Your part is the body of a 700 bar hand pump that also carries the reservoir and the lever's bracket. Its datum is the face on a 20.2 × 26 mm copper washer; rearwards is positive.

- In front: an M20 x 1.5 port, its floor at −23.5 mm. A 6 mm outlet ball closes against your front end.
- Around it: an oil-filled bladder from 0 mm, whose 7 mm long neck seals on 27.8 mm diameter from 46.5 mm. An M30 x 1.5 locknut sits from 58.5 to 65.5 mm.
- Bracket: 24 mm bore, from 66.3 to 112.3 mm, free to swivel, held by a 10 mm thick M20 x 1.5 nut against 3.2 kN.
- Plunger: 8 mm, sealed near its tip, which moves from 20.5 to 36.3 mm. Its 14.4 mm flange, 85.2 to 90.2 mm when forward, must be stopped after 15.8 mm. Its head ends the forward stroke on your tail face, at 122.5 mm.

It draws oil from the bladder through a 6 mm ball. 600 a year.

Turned from 42CrMo4 bar, since one slim piece carries oil pressure, threads and a swivel. Oil acts out to the washer's bore: 320 mm² × 70 MPa = 22 kN pulls on the front thread. Even if all of that went through the relief behind it, 17.8 mm with a 4 mm hole, it would see 95 MPa.

The plunger's seal stays ahead of 43 mm, so behind that the body is free of pressure. There it can slim down to the bracket's 24 mm journal.

The 8 mm bore is reamed to 18.5 mm from the datum, 2 mm beyond the plunger's tip, which keeps the dead volume small and helps the pump clear itself of air. A 4 mm hole leads on to the outlet ball. The inlet valve crosses it at 10 mm: a chamber from the upper flat, closed by a plug, with the ball's seat below and the bladder's oil beneath.

Two 4 mm pins at 108 mm stop the flange. The bracket covers their holes and keeps them in.

CAD program (OpenSCAD, mm):

```openscad
// Pump housing.

$fn = 96;
eps = 0.01;

BARREL_X = 196;
BARREL_L = 98;
STRAP_T = 3;
STRAP_X = BARREL_X + BARREL_L;
BODY_X = STRAP_X + STRAP_T;
BODY_L = 66;
FIT = 0.06;
PUMP_FLOOR = 44;
BALL_D = 6;
SEAT_D = 4;
CHAMBER_D = 8.5;
CHECK_LIFT = 1.5;
NEST_D = 4.5;
SEAT = [SEAT_D - 0.2, SEAT_D];  // drill and reamer; each ball's seat is reamed, and coined with the ball at assembly
POINT = 1 / tan(59);  // height of a drill's point for each millimetre of radius
BALL_RISE = sqrt(pow(BALL_D, 2) - pow(SEAT_D, 2)) / 2;
BALL_NEST = sqrt(pow(BALL_D, 2) - pow(NEST_D, 2)) / 2;
OUTLET_BALL_X = PUMP_FLOOR + BALL_NEST + CHECK_LIFT;
STOP_D = 4;
WASHER_T = 1.5;
PUMP_X = BODY_X + BODY_L + WASHER_T;
PUMP_D = 32;
PUMP_L = 122.5;
TAIL_D = 24;
TAIL = [66, 112.5];
NECK_GROOVE = [46.5, 9.5, 27.8];  // holds the bladder's neck

// from x, to x, diameter, chamfer at each end
PUMP_OUT = [
    [-22, -17, 18, 0.5, 0],
    [-17, 0, 20, 1, 0],
    [0, NECK_GROOVE[0], PUMP_D, 0.5, 0.3],
    [NECK_GROOVE[0], TAIL[0], 30, 0, 1],
    [TAIL[0], TAIL[1], TAIL_D - FIT, 0, 0.5],
    [TAIL[1], PUMP_L, 20, 0, 1]
];
PUMP_RELIEFS = [[-3, 3, 17.8], [TAIL[1], 2.5, 17.8]];  // x, width, diameter of the floor
PLUNGER_D = 8;
PLUNGER_BORE_L = 104;
FLANGE_D = 14.5;
FLANGE_BORE_L = 47;
LEAD_IN_D = 9.5;
PUMP_WAY_D = PLUNGER_D - 0.2;  // the pilot hole of the plunger's bore runs on to the valves
PUMP_WAY_X = 15.5;
LEAD_IN_X = PUMP_L - FLANGE_BORE_L - (FLANGE_D - 0.25 - LEAD_IN_D) / 2 * POINT;
END_PINS = [for (k = [-1, 1]) [108, 0, k * (PLUNGER_D + STOP_D + 0.4) / 2]];  // end the plunger's back stroke; the clevis shuts them in
PUMP_FLATS = [27, 20];  // across and along; the upper flat seats the inlet plug
INLET_X = 10;
INLET_DEPTH = 18;
OUTLET_FLOOR = BODY_X + OUTLET_BALL_X + BALL_RISE - PUMP_X - (CHAMBER_D - SEAT_D) / 2 * POINT;

// Corners [x, radius] of a turned outline with its chamfers.
function contour(rows) =
    let (points = [
        for (row = rows)
            let (x0 = row[0], x1 = row[1], r = row[2] / 2, a = row[3], b = row[4])
            each [[x0, r - a], [x0 + a, r], [x1 - b, r], [x1, r - b]]
    ])
    [for (i = [0 : len(points) - 1]) if (i == 0 || points[i] != points[i - 1]) points[i]];

// Revolves rows about x, less the grooves.
module spin(rows, grooves) {
    points = contour(rows);
    outline = concat([[points[0][0], 0]], points, [[points[len(points) - 1][0], 0]]);
    rotate([0, 90, 0])
        rotate_extrude()
            difference() {
                polygon([for (p = outline) [p[1], p[0]]]);
                for (groove = grooves)
                    translate([groove[2] / 2, groove[0]])
                        square([groove[2] / 2, groove[1]]);
            }
}

// A drilled hole with its point; reamed or tapped if so listed.
module drill(at, along, d, depth, ream = 0, tap = 0, tap_depth = 0) {
    translate(at)
        rotate([0, acos(along[2]), atan2(along[1], along[0])])
            rotate_extrude() {
                translate([0, -eps])
                    square([(ream ? ream : d) / 2, depth + eps]);
                if (tap)
                    translate([0, -eps])
                        square([tap / 2, tap_depth + eps]);
                polygon([[0, depth], [d / 2, depth], [0, depth + d / 2 * POINT]]);
            }
}

module flats() {
    across = PUMP_FLATS[0];
    along = PUMP_FLATS[1];
    for (side = [0, 1])
        mirror([0, 0, side])
            translate([-eps, -across - 10, across / 2])
                cube([along + eps, 2 * across + 20, across / 2]);
}

module housing() {
    nose = PUMP_OUT[0][0];
    inlet = [INLET_X, 0, PUMP_FLATS[0] / 2];

    difference() {
        spin(PUMP_OUT, concat(PUMP_RELIEFS, [NECK_GROOVE]));
        flats();

        // outlet chamber and seat
        drill([nose, 0, 0], [1, 0, 0], CHAMBER_D, OUTLET_FLOOR - nose);
        drill([nose, 0, 0], [1, 0, 0], SEAT[0], PUMP_WAY_X - nose, ream = SEAT[1]);

        // plunger's bore
        drill([PUMP_L, 0, 0], [-1, 0, 0], PUMP_WAY_D, PUMP_L - PUMP_WAY_X);
        translate([PUMP_L - PLUNGER_BORE_L, 0, 0])
            rotate([0, 90, 0])
                cylinder(d = PLUNGER_D, h = PLUNGER_BORE_L + eps);
        drill([PUMP_L, 0, 0], [-1, 0, 0], FLANGE_D - 0.25, FLANGE_BORE_L, ream = FLANGE_D);
        translate([LEAD_IN_X + eps, 0, 0])
            rotate([0, -90, 0])
                cylinder(r1 = LEAD_IN_D / 2 + eps, r2 = 0, h = LEAD_IN_D / 2 + eps);

        // end pins
        for (pin = END_PINS)
            drill([pin[0], -TAIL_D / 2, pin[2]], [0, 1, 0], STOP_D + 0.1, TAIL_D);

        // inlet and its seat
        drill(inlet, [0, 0, -1], 9, INLET_DEPTH, tap = 10, tap_depth = 12.5);
        drill(inlet, [0, 0, -1], SEAT[0], PUMP_FLATS[0] + 2, ream = SEAT[1]);
    }
}

housing();
```
